A worn switching block must come off its rail with a screwdriver, while the wall box stays up. The block's hooks and ledges carry weight and twist. Your latch only keeps its lower side from swinging off the rail, and should snap in when the block is pressed home.

All sizes in mm, from the rail's lower edge and front face. The rail's flange is 1 thick, and its back is free for 4 up from the edge. The block's back is level with the rail's face and ends 42.5 below the edge. On that back are:

- guides 11.3 apart, from 17 to 38 below the edge;
- a post 6 × 6 and 5.8 long, centred 8 below, with a 9 mm retaining washer;
- a seat 4 wide and 3.9 high, 30 below, for a spring of 4 mm diameter, 16 long as fitted. It pushes the latch up with 11 N, rising by 2.8 N/mm.

The box's wall is 15.5 behind the rail's face. We build 4,000 a year.

The latch slides on a plastic housing under a light spring, so it is moulded in acetal, which runs dry with little friction.

Its nose reaches 1.5 mm behind the rail's flange, with 0.1 mm of play. The back of the nose is a ramp: pressing the block onto the rail drives the clip down until the nose snaps behind.

The window round the post allows 2 mm of travel, 0.5 mm more than the nose needs, and then stops the clip. At that point the spring pushes with 11 + 2 × 2.8, about 17 N, which a screwdriver overcomes easily.

The tongue is 11 mm wide to run in the guides. The head is 15 mm wide and ends 14 mm down, so it stays clear of the guides through the whole travel. A pocket 4.4 mm wide holds the spring and leaves 1.5 mm of material behind it.

The clip ends 51 mm below the rail's edge. This puts the screwdriver's eye just past the block's edge, where the tool can reach it.

The part in CadQuery (millimetres):

```python
"""Rail clip. Y from the rail's lower edge."""

import cadquery as cq

DRAFT = 0.7
RAIL_T = 1
CLIP_W, CLIP_L, CLIP_T, CLIP_POST, CLIP_POST_Y, CLIP_SPRING_L, CLIP_TRAVEL = 11, 51, 5.7, 6, -8, 16, 2
CLIP_HEAD_W = 15
CLIP_HEAD_L = 14
CLIP_SEAT_Y = -30
CLIP_EYE_Y = -46
HOOK_GAP = RAIL_T + 0.1


def pad(w, h, z0, z1, y=0):
    """Rectangular ribs or pockets, drafted from z0 to z1."""
    return cq.Workplane("XY", origin=(0, y, z0)).rect(w, h).extrude(z1 - z0, taper=DRAFT)


result = (
    pad(CLIP_W, CLIP_L, -HOOK_GAP, -0.1, -CLIP_L / 2)
    .union(pad(CLIP_HEAD_W, CLIP_HEAD_L, -HOOK_GAP, -0.1, -CLIP_HEAD_L / 2))
    .union(pad(CLIP_W, CLIP_L, -HOOK_GAP, -CLIP_T, -CLIP_L / 2))
    .union(pad(CLIP_HEAD_W, CLIP_HEAD_L, -HOOK_GAP, -CLIP_T, -CLIP_HEAD_L / 2))
    .union(pad(CLIP_HEAD_W, 3, -HOOK_GAP, -CLIP_T))  # nose
)

# its lead-in runs across the head, out to the back face
lead_in = (
    cq.Workplane("YZ")
    .polyline([(-1.5, -CLIP_T), (1.5, -CLIP_T), (1.5, -HOOK_GAP - 0.6)])
    .close()
    .extrude(CLIP_HEAD_W, both=True)
)

result = (
    result.cut(lead_in)
    .cut(pad(CLIP_POST + 0.4, CLIP_POST + CLIP_TRAVEL + 0.5, 0, -CLIP_T, CLIP_POST_Y + (CLIP_TRAVEL - 0.5) / 2))
    .cut(pad(4.4, 1.5 * CLIP_SPRING_L, 0, -4.2, CLIP_SEAT_Y + CLIP_SPRING_L / 4))  # takes the spring and its seat
    .cut(pad(CLIP_POST + 0.4, 5.5, 0, -CLIP_T, CLIP_EYE_Y))  # screwdriver eye
)
```
